Up to two slot sensors are mounted beside a linear axis and moved along it when the travel limits are set. This part carries them. Measure outward from the axis's side and up from the machine bed.

- Axis: a groove along its side, 8 mm up, holds M3 nuts at any position.
- Sensors: each 13.6 mm wide and 21 mm long, standing back to back, with centre lines 11 mm out. Each has two M2.5 × 5 screws, 7 mm apart across the travel, through a foot 2.5 mm thick.
- A blade passes through the sensors with its lower edge 10 mm up. The slot's floor is 6 mm above the sensor's base and must stay clear of it.
- The part must not touch the machine bed.
- The clamping screws must be reachable with the sensors in place.

Annual need: 1,200.

The sensors' base has to lie between the bed and a height of 4 mm, which leaves room for a thin shelf only. An angle of DC01 sheet, 2.5 mm thick, fits: it starts 0.5 mm above the bed and its top is at 3 mm, so the blade clears the slot's floor by 1 mm. The same 2.5 mm gives an M2.5 screw more than five turns of thread, so no nuts are needed underneath.

The angle is 60 mm long. Its two clamping holes are 52 mm apart, beyond the sensors' ends at ±22.5 mm, so a key reaches the screws at any time.

The sensors' threads are 4 mm each side of the middle, with a second set at 8 mm. The second set suits only a single sensor turned inward: one facing outward from it would end at 26.5 mm and cover a clamping screw. The clamping holes are only 1.8 mm from the bend and the nearest threads about 2 mm, so both would distort if cut flat. All holes are drilled in a jig after bending, and the sensors' are then tapped. Zinc plating protects the steel.

CAD program (build123d, mm):

```python
"""Sensor bracket. Its origin is the corner between its back and its underside."""

from math import radians, sin, tan
from build123d import *

BODY_W = 138
CLEARANCE = {2.5: 2.9, 3: 3.4, 4: 4.5, 5: 5.5}
SLOT_Z = 8
SHELF_L, SHELF_T, SHELF_R, SHELF_OUT, SHELF_H, SHELF_Z, SHELF_CORNER = 60, 2.5, 1.5, 18.5, 13.5, 0.5, 3
SHELF_SCREW_PITCH, SHELF_HOLES_X = 52, (4, 8)
SENSOR_Y = 80
SENSOR_HOLES = 7
HANGING = (Align.CENTER, Align.CENTER, Align.MAX)
SIDES = (-1, 1)


def row(count, pitch):
    return [(k - (count - 1) / 2) * pitch for k in range(count)]


def rounding(before, corner, after):
    """Start, middle and end of the arc that rounds a corner (x, y, radius); the corner itself if it is sharp."""
    at = Vector(corner[:2])
    if len(corner) == 2:
        return [at]
    back, on = ((Vector(other[:2]) - at).normalized() for other in (before, after))
    half, radius = radians(back.get_angle(on) / 2), corner[2]
    return [at + back * radius / tan(half), at + (back + on).normalized() * (radius / sin(half) - radius), at + on * radius / tan(half)]


def outline(corners):
    """A face through corners (x, y) or (x, y, radius), anticlockwise."""
    turns = [rounding(corners[k - 2], corners[k - 1], corner) for k, corner in enumerate(corners)]
    lines = [Edge.make_line(turns[k - 1][-1], turn[0]) for k, turn in enumerate(turns)]
    arcs = [Edge.make_three_point_arc(*turn) for turn in turns if len(turn) == 3]
    return Face(Wire(lines + arcs))


def facing(x, y, z, normal):
    """A place on a face, with its z along the face's outward normal."""
    return Plane((x, y, z), z_dir=normal).location


def bore(d, depth):
    Cylinder(d / 2, depth, align=HANGING, mode=Mode.SUBTRACT)


def shelf_holes():
    return [(end * x, SENSOR_Y - BODY_W / 2 + y) for x in SHELF_HOLES_X for end in SIDES for y in row(2, SENSOR_HOLES)]


with BuildPart() as part:
    with BuildSketch(Plane.YZ):
        add(outline([(0, 0, SHELF_R + SHELF_T), (SHELF_OUT, 0), (SHELF_OUT, SHELF_T), (SHELF_T, SHELF_T, SHELF_R), (SHELF_T, SHELF_H), (0, SHELF_H)]))
    extrude(amount=SHELF_L / 2, both=True)
    fillet(part.edges().filter_by(Axis.Z).group_by(Axis.Y)[-1] + part.edges().filter_by(Axis.Y).group_by(Axis.Z)[-1], SHELF_CORNER)
    with Locations(*(facing(x, SHELF_T, SLOT_Z - SHELF_Z, (0, 1, 0)) for x in row(2, SHELF_SCREW_PITCH))):
        bore(CLEARANCE[3], SHELF_T)
    with Locations(*((x, y, SHELF_T) for x, y in shelf_holes())):
        bore(2.5, SHELF_T)

result = part.part
```
